- Joins a lead screw's bronze nut to the carriage that it moves. Datum: the screw's axis, which is level.
- Carriage: a flat underside 23 mm above the axis. Two M6 screws come down through it, 40 mm apart across the axis, and reach 10.5 mm below that face.
- Nut: body 26 mm across and 28 mm long, with a 10 mm flange. Two M5 screws pass through the flange, 19 mm to each side of the axis.
- Table surface: 27 mm below the axis. Guide blocks stand 36 mm to each side.
- At one end of travel this part runs against a fixed support and is the stop; the bronze must not touch.
- Load: 140 N in work, up to 1.5 kN if someone winds hard into either end stop.
- 150 a year.

This is a plain milled block of 6061-T6, 54 mm wide, 42 mm high and 30 mm long. Its underside clears the table by 8 mm, and it stays 9 mm away from the guide blocks.

The length makes it the stop. The nut's body is 28 mm long, so 30 mm of block hides it by 2 mm, and the aluminium face meets the support first.

The bore is 26.5 mm. With 0.5 mm of play, the nut can settle on the screw before its flange is tightened.

At the other end stop the load passes through the top joint. 1.5 kN acting 23 mm below it, over 15 mm from screw to edge, pulls about 1.2 kN on each M6, which its preload covers. These threads are 12.5 mm deep and leave nearly 6 mm of wall beside the bore. The M5 threads, 10 mm deep, end below them without meeting.

CAD program (build123d, mm):

```python
"""Slide nut block. The screw's axis is z, and y points up to the carriage; z = 0 is the face that takes the nut's flange."""

from build123d import *

PITCH = {3: 0.5, 4: 0.7, 5: 0.8, 6: 1, 8: 1.25, 10: 1.5, 12: 1.75}
CORE = {3: 2.5, 4: 3.3, 5: 4.2, 6: 5, 8: 6.8, 10: 8.5, 12: 10.2}
BLOCK_TOP = 50
SCREW_Z = 27
LEAD_NUT_D = 26
LEAD_NUT_HOLES = 38
NUT_BLOCK_W = 54
NUT_BLOCK_L = 30
NUT_BLOCK_BELOW = 19
NUT_BLOCK_HOLES = 40
LEAD_NUT_BORE = LEAD_NUT_D + 0.5
LEFT = (-1, 0, 0)
RIGHT = (1, 0, 0)
FRONT = (0, -1, 0)
BACK = (0, 1, 0)
CUT = Mode.SUBTRACT


def facing(way, origin=(0, 0, 0), x=None):
    """A frame whose z points that way; on a wall its y points up."""
    return Plane(origin, x or {BACK: LEFT, RIGHT: BACK, LEFT: FRONT}.get(way, RIGHT), way).location


def on(frame, points=((0, 0),), z=0, under=False):
    return [frame * Pos(x, y, z) * Rot(180 * under, 0, 0) for x, y in points]


def spots(points=((0, 0),), z=0, under=False, frame=Location()):
    return Locations(*on(frame, points, z, under))


def pair(dx, dy=0, at=(0, 0)):
    return [(at[0] + side * dx / 2, at[1] + side * dy / 2) for side in (-1, 1)]


def block(xs, ys, zs, mode=Mode.ADD):
    """A box between two limits on each axis; a single number is a centred width."""
    spans = [s if isinstance(s, tuple) else (-s / 2, s / 2) for s in (xs, ys, zs)]
    with Locations(tuple((a + b) / 2 for a, b in spans)):
        Box(*(abs(b - a) for a, b in spans), mode=mode)


def rod(d, z0, z1, mode=Mode.ADD):
    with Locations((0, 0, (z0 + z1) / 2)):
        Cylinder(d / 2, abs(z1 - z0), mode=mode)


def drilled(d, depth):
    """A blind hole with the point of a 118 degree drill."""
    rod(d, 0, -depth, CUT)
    with Locations((0, 0, -depth)):
        Cone(0, d / 2, 0.3 * d, align=(Align.CENTER, Align.CENTER, Align.MAX), mode=CUT)


def tapped(m, depth):
    """A blind thread, drilled three pitches deeper."""
    drilled(CORE[m], depth + 3 * PITCH[m])
    rod(m, 0, -depth, CUT)


top = BLOCK_TOP - SCREW_Z
with BuildPart() as nut_block:
    block(NUT_BLOCK_W, (-NUT_BLOCK_BELOW, top), (-NUT_BLOCK_L, 0))
    Hole(LEAD_NUT_BORE / 2)
    with spots(pair(LEAD_NUT_HOLES)):
        tapped(5, 10)
    with spots(pair(NUT_BLOCK_HOLES), frame=facing(BACK, (0, top, -NUT_BLOCK_L / 2))):
        tapped(6, 12.5)

result = nut_block.part
```
